The saddle is the X slide of a marking head: it hangs under the X carriage and carries the whole Y axis. Datum: the carriage's centre, on the saddle's top face; x right, y to the rear.

- Carriage above: 34 mm wide, 40 mm long with its end caps, the steel block 23 mm; M4 at y ±13.
- Y rail below: 15 mm wide, axis at x 14, M4 screws at y −42 and 18.
- Y motor on top: NEMA 17 at (−13, −44).
- Y belt idler below: M8 stud at (−13, 28), adjustable along y by an M4 screw from the rear; its flange nut on top is 8 mm high.
- X belt jaw on top: M3 at x −1 and 7, y 27.6.
- Home switch: two M4 in the right edge, y −36.7 and −46.7.
- Tube clip below: M4 at (−28.5, 34).

The X pulley passes 7.5 mm over the top face, above the idler. Recoil: 68 N upward, up to 34 mm in front of the datum. Axes square within 0.1 mm over 38 mm. 300 a year.

An 8 mm nut under a pulley that leaves 7.5 mm would hit it. So the nut sits in a pocket 2 mm deep and 19 mm wide, which leaves 1.5 mm of air and a 6 mm floor under the nut.

The plate is 56 × 104 × 8 mm, of 6061-T6. As a cantilever of 34 mm it bends 68 × 34³ / (3 × 69,000 × 2389) = 0.005 mm under the recoil, and 8 mm also gives the edge threads enough metal.

Screw clearance alone would let the axes skew, so two ribs 2 mm high set them: one 16 mm long beside the carriage, one 47 mm long beside the rail. An error of 0.02 mm over the short one is 0.05 mm over 38 mm. The two broad faces are milled in two set-ups, the second squared on a finished long edge, so the two ribs agree.

The idler's slot is 8.3 mm wide with 5 mm of adjustment, and a 4.3 mm hole from the rear edge takes the tension screw. The jaw's screws are sunk from below.

The part in build123d (millimetres):

```python
"""Saddle."""

import math
from build123d import *

EDGE = 0.3  # broken edge
PITCH = {2: 0.4, 3: 0.5, 4: 0.7, 5: 0.8, 8: 1.25}  # ISO 261 coarse
CLEAR = {3: 3.4, 4: 4.5, 5: 5.5}  # ISO 273 medium
DRILL_POINT = 0.5 / math.tan(math.radians(59))  # cone of a 118 degree drill, in diameters
RUN_OUT = 3  # pitches drilled beyond a blind thread
MOTOR_PITCH = 31
RAIL_W = 15
RAIL_PITCH = 60
CARRIAGE_W = 34
CARRIAGE_PITCH = 26
BLOCK_L = 23
DATUM_W, DATUM_H = 2.5, 2  # each rail and carriage lies against a milled rib, which squares the axes
BELT_PITCH = 2
BELT_LAND = 0.254
X_BELT_TEETH, Y_BELT_TEETH, PULLEY_TEETH = 166, 92, 20
PULLEY_R = PULLEY_TEETH * BELT_PITCH / (2 * math.pi)
X_SPAN, Y_SPAN = ((teeth - PULLEY_TEETH) * BELT_PITCH / 2 for teeth in (X_BELT_TEETH, Y_BELT_TEETH))
PLATE_T = 6
MOTOR_X, X_BELT_Y, PILOT_BORE = -68.5, 34.5, 22.1
X_RAIL_Y = 8
IDLER_SLOT_W = 8.3
TENSION_HOLE = 4.3
X_CARRIAGE_X = -55.5
SADDLE_X, SADDLE_Y, SADDLE_T = (-89.5, -33.5), (-58, 46), 8
Y_MOTOR_Y = -36
Y_IDLER_Y = Y_MOTOR_Y + Y_SPAN
Y_SLOT, NUT_POCKET_W, NUT_POCKET_DEPTH = (Y_IDLER_Y - 3, Y_IDLER_Y + 2), 19, SADDLE_T - PLATE_T
Y_RAIL_X = -41.5
Y_RAIL_Y = -4
Y_RAIL_HOLES = (-RAIL_PITCH / 2, RAIL_PITCH / 2)
Y_DATUM_Y, SADDLE_DATUM_L = (-16, 31), 16
SADDLE_CLIP_AT = (-84, 42)
JAW_T = 10
JAW_SCREW_X = 4
JAW_SINK_D, JAW_SINK = 6.5, 3.5
JAW_FACE = PULLEY_R - BELT_LAND
X_JAW_X = MOTOR_X + 8 * BELT_PITCH
BRACKET_PITCH = 10
Y_BRACKET_Y = -28.7
BRACKET_TAP = 8


def grid(pitch, x=0, y=0):
    """The corners of a square screw pattern."""
    return [(x + i * pitch / 2, y + j * pitch / 2) for i in (-1, 1) for j in (-1, 1)]


def facing(origin, z_dir, x_dir=None):
    """A place whose z axis points along z_dir."""
    return Plane(origin=origin, x_dir=x_dir, z_dir=z_dir).location


def less(points, x, y):
    return [(px - x, py - y) for px, py in points]


SADDLE_AT = (X_CARRIAGE_X, X_RAIL_Y)
SADDLE_CORNERS = less(zip(SADDLE_X, SADDLE_Y), *SADDLE_AT)
SADDLE_MOTOR, = less([(MOTOR_X, Y_MOTOR_Y)], *SADDLE_AT)
SADDLE_CARRIAGE_HOLES = [(0, side * CARRIAGE_PITCH / 2) for side in (-1, 1)]
SADDLE_RAIL_HOLES = less([(Y_RAIL_X, Y_RAIL_Y + y) for y in Y_RAIL_HOLES], *SADDLE_AT)
SADDLE_JAW_HOLES = less([(X_JAW_X + side * JAW_SCREW_X, X_BELT_Y + JAW_FACE - JAW_T / 2) for side in (-1, 1)], *SADDLE_AT)
SADDLE_SLOT = less([(MOTOR_X, y) for y in Y_SLOT], *SADDLE_AT)
SADDLE_TENSION_HOLE = (SADDLE_SLOT[0][0], SADDLE_CORNERS[1][1], PLATE_T / 2 - SADDLE_T)
SADDLE_BRACKET_HOLES = [(*p, -SADDLE_T / 2) for p in less([(SADDLE_X[1], Y_BRACKET_Y - k * BRACKET_PITCH) for k in (0, 1)], *SADDLE_AT)]
SADDLE_CLIP_HOLE, = less([SADDLE_CLIP_AT], *SADDLE_AT)
SADDLE_CARRIAGE_DATUM = [(BLOCK_L / 2 - SADDLE_DATUM_L, CARRIAGE_W / 2), (BLOCK_L / 2, CARRIAGE_W / 2 + DATUM_W)]
SADDLE_RAIL_DATUM = less(zip((Y_RAIL_X - RAIL_W / 2 - DATUM_W, Y_RAIL_X - RAIL_W / 2), Y_DATUM_Y), *SADDLE_AT)


def turned(profile):
    """A solid of revolution about z through (radius, z) points."""
    with BuildPart() as solid:
        with BuildSketch(Plane.XZ):
            Polygon(*profile, align=None)
        revolve(axis=Axis.Z)
    return solid.part


def tapped(d, depth):
    """The room of a blind tapped hole, from z = 0 down."""
    core, floor = d - PITCH[d], depth + RUN_OUT * PITCH[d]
    return turned([(0, 0), (d / 2, 0), (d / 2, -depth), (core / 2, -depth), (core / 2, -floor), (0, -floor - core * DRILL_POINT)])


def rims(part):
    """The edges round a plate's two broad faces."""
    levels = part.edges().group_by(Axis.Z)
    return levels[0] + levels[-1]


def datum_rib(corners):
    """Stands out of either face of a plate, with a lead-in for the rail or carriage."""
    (x0, y0), (x1, y1) = corners
    with BuildPart() as rib:
        with Locations((x0, y0)):
            Box(x1 - x0, y1 - y0, 2 * DATUM_H, align=(Align.MIN, Align.MIN, Align.CENTER))
        chamfer(rims(rib), EDGE)
    return rib.part


(x0, y0), (x1, y1) = SADDLE_CORNERS
with BuildPart() as saddle:
    with Locations((x0, y0)):
        Box(x1 - x0, y1 - y0, SADDLE_T, align=(Align.MIN, Align.MIN, Align.MAX))
    chamfer(rims(saddle), EDGE)
    add(datum_rib(SADDLE_CARRIAGE_DATUM))
    with Locations((0, 0, -SADDLE_T)):
        add(datum_rib(SADDLE_RAIL_DATUM))
    with Locations(SADDLE_MOTOR):  # NEMA 17 face
        CounterSinkHole(PILOT_BORE / 2, PILOT_BORE / 2 + EDGE, counter_sink_angle=90)
    with Locations(*grid(MOTOR_PITCH, *SADDLE_MOTOR)):
        Hole(CLEAR[3] / 2)
    with Locations(*SADDLE_CARRIAGE_HOLES):
        Hole(CLEAR[4] / 2)
    with Locations(*SADDLE_RAIL_HOLES, SADDLE_CLIP_HOLE):
        Hole(4 / 2)
    with Locations(*[facing((*p, -SADDLE_T), (0, 0, -1)) for p in SADDLE_JAW_HOLES]):
        CounterBoreHole(CLEAR[3] / 2, JAW_SINK_D / 2, JAW_SINK)
    with BuildSketch():
        SlotCenterPoint((Vector(SADDLE_SLOT[0]) + Vector(SADDLE_SLOT[1])) / 2, SADDLE_SLOT[1], IDLER_SLOT_W)
    extrude(amount=-SADDLE_T, mode=Mode.SUBTRACT)
    with BuildSketch():  # sinks the idler nut, which passes under the X pulley
        SlotCenterPoint((SADDLE_SLOT[0][0], y1), SADDLE_SLOT[0], NUT_POCKET_W)
    extrude(amount=-NUT_POCKET_DEPTH, mode=Mode.SUBTRACT)
    with Locations(facing(SADDLE_TENSION_HOLE, (0, 1, 0))):
        Hole(TENSION_HOLE / 2, y1 - SADDLE_SLOT[1][1])
    with Locations(*[facing(p, (1, 0, 0)) for p in SADDLE_BRACKET_HOLES]):
        add(tapped(4, BRACKET_TAP), mode=Mode.SUBTRACT)

result = saddle.part
```
